Two of these plates, 19 mm apart, form the centre of a four-armed drone that flies and swims. One part must serve as both upper and lower plate. Positions are in mm from the centre.
- Arms lie at 45° to the axes. Each is held between the plates by clamps 30 mm wide at radii 19 and 36, with M3 screws 11.5 mm to either side of the arm.
- A 2.5 mm locating pin crosses each arm at radius 24.
- Legs bear at x = ±26 to ±50 and y = ±70 to ±94. Their M3 screws are at x = ±31, ±45 and y = ±75, ±89.
- Case standoffs with a 5.95 mm spigot, 1 mm long, stand outside: on one plate at (±17.3, ±33.6), on the other at (±33.6, ±17.3). Screws with 5.5 mm heads enter opposite each.
- Floats of 50 mm diameter surround the arms from radius 45.
- Load: 18 N at radius 310 on each arm.
- Fresh water; 20 a year.

The plate has to tie arms, legs and cases together and fit either way up. I rout it from 2.5 mm phenolic laminate, which doesn't corrode, though it takes up some water and must dry between runs.

The outline follows the loads. It is 100 mm wide for the side legs, with 28 mm tongues out to y = ±94 for the front and rear ones. The diagonal edges stop at 43 mm, 2 mm short of the floats.

All eight outer clamp holes get a 6 mm seat, 1.2 mm deep, on the outer face. On either plate, four seats centre the standoffs and the other four take screw heads, so one part does both jobs.

An arm's 18 N puts about 18 x 291 / 17 = 308 N on its outer clamp, or 154 N a screw. Through the 1.3 mm left under a head that is 154 / (π x 5.5 x 1.3) = 7 MPa in shear. The pin holes are 2.5 mm, and all the screw holes 3.4 mm.

The model, in CadQuery:

```python
"""Hub plate. The seats face outward: four centre the standoffs, and the other four take the heads of the screws from that side."""

import math
import cadquery as cq

ARM_ANGLES = (45, 135, 225, 315)
LEVELS = (1, -1)
M3_CLEAR = 3.4
TUBE_START = 15
CLAMP_RADII, CLAMP_SCREW = (19, 36), 11.5
PLATE_T, PLATE_X, PLATE_Y, PLATE_TONGUE, PLATE_DIAGONAL, PLATE_R = 2.5, 50, 94, 14, 43, 4
PLATE_HOLE, PLATE_SEAT_D, PLATE_SEAT_DEPTH = 16, 6, 1.2
DOWEL_D = 2.5
DOWEL_IN = 9  # from each end of a tube: in the hub, between the clamps
LEG_ROOTS = ((26, 0), (70, 90), (26, 180), (70, 270))
LEG_SCREWS = (5, 19)


def polar(radius, angle, across=0):
    c, s = math.cos(math.radians(angle)), math.sin(math.radians(angle))
    return radius * c - across * s, radius * s + across * c


def four_quarters(corners):
    """An outline that is symmetric about both axes, from its first quarter."""
    half = [*corners, *[(-x, y) for x, y in reversed(corners)]]
    return half + [(-x, -y) for x, y in half]


CLAMP_HOLES = [polar(r, a, s * CLAMP_SCREW) for r in CLAMP_RADII for a in ARM_ANGLES for s in LEVELS]
NUT_HOLES = CLAMP_HOLES[:8]
POWER_FEET = [(x, y) for x, y in CLAMP_HOLES[8:] if abs(y) > abs(x)]
LOGIC_FEET = [(x, y) for x, y in CLAMP_HOLES[8:] if abs(x) > abs(y)]
LEG_HOLES = [polar(root + x, a) for root, a in LEG_ROOTS for x in LEG_SCREWS]
DOWEL_HOLES = [polar(TUBE_START + DOWEL_IN, a) for a in ARM_ANGLES]

diagonal = PLATE_DIAGONAL * math.sqrt(2)
outline = four_quarters([(PLATE_X, diagonal - PLATE_X), (PLATE_TONGUE, diagonal - PLATE_TONGUE), (PLATE_TONGUE, PLATE_Y)])
plate = (
    cq.Workplane("XY")
    .polyline(outline)
    .close()
    .extrude(PLATE_T)
    .edges("|Z")
    .fillet(PLATE_R)
    .faces(">Z")
    .workplane(origin=(0, 0, PLATE_T))
    .hole(PLATE_HOLE)
    .pushPoints(NUT_HOLES + LEG_HOLES)
    .hole(M3_CLEAR)
    .pushPoints(POWER_FEET + LOGIC_FEET)
    .cboreHole(M3_CLEAR, PLATE_SEAT_D, PLATE_SEAT_DEPTH)
    .pushPoints(DOWEL_HOLES)
    .hole(DOWEL_D)
)

result = plate
```
